Please design the pivot between a lever and a link in the throttle linkage of a gas engine. There is one at each end of the link, so 300 a year for 150 engines.

Measure from the lever's outer face. The lever is 6 mm thick behind it, with a reamed hole of 6.00. The link is a flat strip, 4 mm thick and 18 wide at its rounded end, and should run 0.2 mm clear of the lever. Its eye is reamed to 8.00. The pivot has to stay fast in the lever, let the link turn, and keep it from coming off.

The link pulls and pushes with up to 260 N, and turns by up to 60° on the pivot whenever the load changes. Play makes the engine's speed hunt: allow no more than 0.1 mm in the eye. Nobody greases it, and it stands in rain and dust.

One turned piece does all three jobs, with no clip to lose.

- **Shank:** 6.03 in diameter and 6 long, pressed into the lever's 6.00 hole through its full thickness. A square end would be 0.03 mm too large to enter, so it would shave the hole and loosen its own grip. The tip therefore has a lead-in 1 mm long at 15° to the axis, which starts at 5.5 in diameter and leaves 5 mm of full grip.
- **Journal:** 7.92, which gives 0.08 mm of play in the eye. The step between the two diameters stops the pin at the right depth. The journal is 4.4 long, so the 4 mm link stays free between lever and head.
- **Head:** 14 across and 2.6 thick. It covers the eye by 3 mm all round and stays within the link's 18 mm end.

The link pulls 2.2 mm from the lever's face, so the shank bends with 260 × 2.2 / 21.5 = 27 MPa. The journal's pressure is 260 / (7.9 × 4) = 8 MPa, low enough to run without grease.

Stainless steel 303 needs no plating, which would alter both fits, and it cuts cleanly when turned and parted from bar.

CAD program (build123d, mm):

```python
"""Link pin."""

from build123d import *

X = (1, 0, 0)
Y = (0, 1, 0)
ADD = Mode.ADD
O = (0, 0)
LIGHT_PRESS = 0.03
RUN = 0.08


def point(axis, at, centre):
    u, v = centre
    return (at, u, v) if axis[0] else (u, at, v) if axis[1] else (u, v, at)


def outline(corners):
    """A sketch through corners (u, v) or (u, v, radius)."""
    face = Face(Wire.make_polygon([c[:2] for c in corners]))
    for u, v, radius in (c for c in corners if len(c) > 2 and c[2]):
        face = face.fillet_2d(radius, [face.vertices().sort_by_distance((u, v, 0))[0]])
    return face if face.normal_at().Z > 0 else -face


def turn(axis, profile, *centres, mode=ADD, arc=360):
    """Revolves a profile of (radius, place along the axis[, corner radius]) about each centre."""
    out = Vector(Y if axis == X else X)
    with BuildPart(mode=Mode.PRIVATE) as turned:
        revolve(Plane((0, 0, 0), x_dir=out, z_dir=out.cross(Vector(axis))) * (outline(profile) if isinstance(profile, list) else profile), Axis((0, 0, 0), axis), arc)
    with Locations([point(axis, 0, centre) for centre in centres or [O]]):
        add(turned.part, mode=mode)


with BuildPart() as p:
    # the taper at the tip leads the shank into the lever's hole
    turn(Y, [(0, -6), (2.75, -6), (3 + LIGHT_PRESS / 2, -5), (3 + LIGHT_PRESS / 2, 0), (4 - RUN / 2, 0), (4 - RUN / 2, 4.4), (7, 4.4), (7, 7), (0, 7)])

result = p.part
```
